Turned by the hand grips of a screw press, this part drives a steel Tr22x3 left-handed screw up and down; the screw pushes it upward with 10 kN in use and 35 kN if forced, at up to 62 N m. It sits under a steel spindle's flange, 45 mm across, which has a central recess 28 mm wide and 3.5 mm deep, two M4 threaded holes at 17.5 mm radius on one diameter, and two 5 mm dowel pins at 18 mm radius on the diameter at right angles, standing 8 mm down. The chamber round it is 48 mm wide, a 30 mm collar on the screw ends the upward travel on its underside, the screw is relieved for 6 mm above that collar, and 2,000 greased drives are built a year.

Tin bronze runs on the steel screw under grease and wears before it. The nut is turned, with the thread cut from the bore, so it is kept short enough for a boring bar to reach.

It is 28 mm long plus a 3 mm spigot that centres it in the flange, and the thread runs through both. In the raised position the screw's relief takes 6 mm of this, which leaves 25 mm, or 8.3 turns. The flanks then bear 10,000 / (π × 20.5 × 1.5 × 8.3) = 12 MPa, and about 43 MPa at 35 kN.

The thrust pushes the nut against the flange, so two M4 screws are enough to hold it up. Their heads sit in recesses 4.5 mm deep, clear of the collar. The dowels carry the torque: 62 N m puts 1.7 kN on each, or 43 MPa over 5 × 8 mm. Their holes are 5.1 mm. The 45 mm outside matches the flange and clears the chamber by 1.5 mm.

CAD program (FreeCAD, mm):

```python
"""Drive nut. Bronze, Tr22x3 left-handed; its grooves lie half a lead from the screw's."""

from math import radians, tan

import FreeCAD as App
import Part
from FreeCAD import Vector

RUN_PLAY = 0.06
RAM_D = 22
LEAD, FLANK, THREAD_DEPTH, THREAD_ROOT = 3, 15, 1.75, 1.05  # locks itself at a friction of 0.045 or more
NUT_BORE = RAM_D - LEAD
NUT_D, NUT_H, NUT_SPIGOT_D, NUT_SPIGOT_H = 45, 28, 28, 3
NUT_SCREW_R = 17.5
NUT_SCREWS = 2
NUT_HOLE = 4.5
NUT_RECESS = (8, 4.5)
DOWEL_R, DOWEL_HOLE, DOWEL_DEPTH = 18, 5.1, 8
HUB_ANGLE = -23
FLIP = App.Rotation(Vector(1, 0, 0), 180)
DOWELS = [(0, -DOWEL_R), (0, DOWEL_R)]


def point(d):
    """The length of a 118 degree drill's point."""
    return d / 2 * tan(radians(31))


def drilled(d, depth):
    """The room of a blind hole, from z = 0 upward."""
    tip = Part.makeCone(d / 2, 0, point(d), Vector(0, 0, depth))
    return Part.makeCylinder(d / 2, depth).fuse(tip)


def thread_turns(root_r, way, count):
    """Left-handed turns of the trapezoidal groove; it opens outward (1) or inward (-1) from its root."""
    deep = THREAD_DEPTH + 0.5
    mouth_r, root, mouth = root_r + way * deep, THREAD_ROOT / 2, THREAD_ROOT / 2 + deep * tan(radians(FLANK))
    corners = [(root_r, -root), (mouth_r, -mouth), (mouth_r, mouth), (root_r, root), (root_r, -root)]
    profile = Part.makePolygon([Vector(x, 0, z) for x, z in corners])
    helix = Part.Wire(Part.makeLongHelix(LEAD, count * LEAD, root_r, 0, True).Edges)
    return helix.makePipeShell([profile], True, True)


r, spigot, top = NUT_BORE / 2, (NUT_SPIGOT_D - RUN_PLAY) / 2, NUT_H + NUT_SPIGOT_H
turns = thread_turns(r + THREAD_DEPTH, -1, top // LEAD + 4)
turns.rotate(Vector(0, 0, 0), Vector(0, 0, 1), 180 - HUB_ANGLE)
turns.translate(Vector(0, 0, -2 * LEAD))

nut = Part.makeCylinder(NUT_D / 2, NUT_H)
nut = nut.fuse(Part.makeCylinder(spigot, NUT_SPIGOT_H, Vector(0, 0, NUT_H)))
nut = nut.cut(Part.makeCylinder(r, top))
nut = nut.cut(turns)

for i in range(NUT_SCREWS):
    place = App.Rotation(Vector(0, 0, 1), i * 360 / NUT_SCREWS).multVec(Vector(NUT_SCREW_R, 0, 0))
    nut = nut.cut(Part.makeCylinder(NUT_HOLE / 2, top, place))
    nut = nut.cut(Part.makeCylinder(NUT_RECESS[0] / 2, NUT_RECESS[1], place))

for x, y in DOWELS:
    place = App.Placement(Vector(x, y, NUT_H), FLIP)
    nut = nut.cut(drilled(DOWEL_HOLE, DOWEL_DEPTH).transformed(place.toMatrix()))

result = nut
Part.show(result)
```
